Sheets in our laser cutter lie on a row of thin supports, and the beam comes through the sheet and hits them. Design one support. A machine takes 30, so we need 18,000 a year, and users lift them out to clean or rearrange them.

Each end drops into a slot 5.4 mm wide and 23 mm deep. Taking the slot floor as datum, the sheet lies 30 mm above it. The two slotted plates are 882 mm apart, and end stops beyond them are 951 mm apart.

The bed carries 50 kg. The hard case is a narrow, heavy piece on ten supports, about 50 N on each at mid-span. Sag should stay below 2 mm. Expect heat, smoke and sticky residue. As little as possible should touch the sheet, and the beam should not be thrown straight back at its underside.

At 18,000 a year an extrusion die pays for itself, and the section can then have any shape. I use 6063-T6, which will not burn under the beam, and anodise it after sawing.

The body is 5 mm thick, which leaves 0.4 mm of play in the slot so it lifts out by hand. It is 30 mm high, from slot floor to sheet. The top 7 mm taper to an edge 1.2 mm wide. Little metal touches the sheet, and the steep flanks send most of the beam downward.

The section's second moment is about 8870 mm⁴. With 50 N in the middle of 882 mm it sags 1.2 mm. A length of 948 mm leaves 3 mm between the end stops for dirt and heat. There are no holes, so either end fits either slot.

CAD program (CadQuery, mm):

```python
"""Blade."""

import cadquery as cq

T = 1.5
BLADE_T = 5
BLADE_H = 30
BED_FRONT = -624
BED_REAR = 330
BED_LENGTH = BED_REAR - BED_FRONT
BLADE_LENGTH = BED_LENGTH - 2 * T - 3

BLADE = [(-BLADE_T / 2, 0), (BLADE_T / 2, 0), (BLADE_T / 2, BLADE_H - 7), (0.6, BLADE_H), (-0.6, BLADE_H), (-BLADE_T / 2, BLADE_H - 7)]

blade = cq.Workplane("YZ").workplane(offset=-BLADE_LENGTH / 2).polyline(BLADE).close().extrude(BLADE_LENGTH)

result = blade
```
